From a distance the crew must tell the left side of a dark drone from its right. This part is the white mark on the left rear of its flat, black anodised deck.

- Positions from the body's centre, x aft, y right, in mm.
- The deck's edge runs from (101, -126) to (235, -43).
- Keep clear of screw heads, 5.7 across, at (119, -97), (176, -70) and (227, -32).
- A cover ends at x = 106. A mast bracket reaches (209.5, -12.5), and a stalk's foot begins at x = 211 and reaches y = -18.
- Sun, rain and wiping; no load.
- It must be replaceable without taking anything off the deck.
- 50 a year.

A mark that carries nothing can be self-adhesive film: white PET, 0.5 mm thick, laser-cut. It sticks to the finished deck and peels off when worn.

The shape is a plain four-sided band, about 109 mm long and 22 mm wide, nearly parallel to the deck's slanting edge. It lies 18 to 19 mm in from that edge, because the screw at (176, -70) sits between. That keeps every screw head outside the film, so it needs no cut-outs and the screws can be undone without lifting it.

The front end stops 5 mm short of the cover. The rear end is cut across at a slant and passes the stalk's foot by at least 5 mm and the mast bracket by 3.5 mm.

The model, in build123d:

```python
"""Tail strip."""

from build123d import *

ARM_ANGLES = {"front left": 225, "rear left": 315, "rear right": 45, "front right": 135}
M3 = 3
LEG_SCREW_X, LEG_SCREW_Y = 48, (94, 118)
LEG_HOLES = [(i * LEG_SCREW_X, j * y) for j in (1, -1) for i in (1, -1) for y in LEG_SCREW_Y]
END_SPACERS = [(x, j * y) for x, y in [(-195, 30), (-155, 66), (176, 70), (227, 32)] for j in (1, -1)]
STRIP = 0.5
TAIL_STRIP = [(123, -90), (216, -33), (203, -16), (111, -71)]
ROOT_SCREWS = [(x, y) for x in (152.5, 174.5) for y in (15.5, -15.5)]
ROOT_POCKET_X = 163.5
ROOT_DOWELS = [(ROOT_POCKET_X, y) for _, y in ROOT_SCREWS[:2]]
ARM_TURNS = [Rot(0, 0, a) for a in ARM_ANGLES.values()]
ROOT_HOLES, ROOT_DOWEL_HOLES = ([tuple((turn * Pos(*at)).position)[:2] for turn in ARM_TURNS for at in pattern] for pattern in (ROOT_SCREWS, ROOT_DOWELS))
FRAME_HOLES = ROOT_HOLES + LEG_HOLES + END_SPACERS
outline = TAIL_STRIP

with BuildPart() as film:
    with BuildSketch() as face:
        Polygon(*outline, align=None)
        for p in FRAME_HOLES:
            if face.sketch.distance_to((*p, 0)) < M3 + 0.5:
                with Locations(p):
                    Circle(M3 + 0.5, mode=Mode.SUBTRACT)  # round a screw head
    extrude(amount=STRIP, dir=(0, 0, 1))

result = film.part
```
